- Trims the slot through which a drone's camera looks, and hides the joint between the housing's two halves where it meets the slot.
- Datum: the lens's tilt axis, in the housing's middle plane; y rearward, z up.
- The slot is 13.1 mm wide. It runs from 6.5 above the axis at the front, round the nose, to 6.5 behind the axis underneath, with rounded ends.
- The housing's skin in the middle plane passes through (y -20, z 2.5), (-18, -5.5), (-12.5, -12) and (-4, -16.2). It also curves away sideways.
- The lens barrel is 9 mm across, ends 17 mm from the axis, and swings from level to straight down. Its glass is 16 mm from the axis.
- Behind it turns half a drum, 13.3 mm radius and 11.4 wide, which ends a quarter turn above and below the barrel.
- No load but handling. 60,000 a year.

The slot's edge is made by two mouldings, so a small step at the joint is certain. A separate ABS frame covers it. It is 18.6 mm wide and stands 1 mm proud of the skin, which gives about 2.7 mm of overlap a side for glue.

A lip 13 mm wide enters the slot with 0.05 mm a side and centres the frame, so no jig is needed. It goes only 1 mm below the skin and stays clear of the drum.

The opening is 11 mm. The barrel has 1 mm a side when it points down and comes into the opening, and the drum behind is slightly wider than the gap, so little of the inside shows past its sides. But it is only half a drum: with the lens level, the last 5.5 mm of the opening underneath lies past its edge and shows the inside, and with the lens straight down so does the top 5.5 mm at the front. With the lens level, the frame's outer edge is about 4.2 mm ahead of the glass and leaves a view of some 50 degrees to each side.

The piece bends through a quarter turn, so it lies tilted in its mould, which opens toward the middle of the lens's travel.

The part in build123d (millimetres):

```python
"""Lens bezel."""

import functools
import math
from build123d import *

EGG_ROWS = [(-17.4, 4, 12, 3), (-16.2, -4, 20.5, 10), (-12, -12.5, 29, 17.8), (-5.5, -18, 36.5, 23.3), (2.5, -20, 40, 25.3), (10, -18.3, 39, 24), (16.5, -14, 36.5, 20.3), (22, -9.5, 34, 16.5), (30, -8.5, 33, 15.5)]
LENS_SLOT, BEZEL_LIP, BEZEL_W, BEZEL_T = 11, 13, 18.6, 1


@functools.cache
def egg(inset=0):
    """The camera's housing as a solid, set in from its skin."""
    with BuildPart() as body:
        for k, (z, front, back, half) in enumerate(EGG_ROWS):
            a, b = EGG_ROWS[max(k - 1, 0)], EGG_ROWS[min(k + 1, len(EGG_ROWS) - 1)]
            slope = math.atan2(b[3] - a[3], b[0] - a[0])
            with BuildSketch(Plane((0, (front + back) / 2, z + inset * math.sin(slope)), (0, 1, 0), (0, 0, 1))):
                Ellipse((back - front) / 2 - inset * math.cos(slope), half - inset * math.cos(slope))
        loft()
    return body.part


@functools.cache
def lens_way(width):
    """The lens's path from level to straight down, with round ends."""
    with BuildPart() as way:
        with Locations((0, width / 2, width / 2)):
            Box(width, 35, 35, align=(Align.CENTER, Align.MAX, Align.MAX))
        fillet([edge for edge in way.edges() if edge.center().Y > width / 2 - 0.1 or edge.center().Z > width / 2 - 0.1 if min(edge.center().Y, edge.center().Z) > -20], width / 2 - 0.3)
    return way.part


@functools.cache
def make_bezel():
    """Lines the lens's slot, and lies on the housing round it."""
    with BuildPart() as housing:
        add(egg())
        add(lens_way(BEZEL_LIP), mode=Mode.SUBTRACT)
    with BuildPart() as bezel:
        add(egg(-BEZEL_T))
        add(lens_way(BEZEL_W), mode=Mode.INTERSECT)
        add(housing.part, mode=Mode.SUBTRACT)
        add(egg(1), mode=Mode.SUBTRACT)
        add(lens_way(LENS_SLOT), mode=Mode.SUBTRACT)
    return bezel.part


result = make_bezel()
```
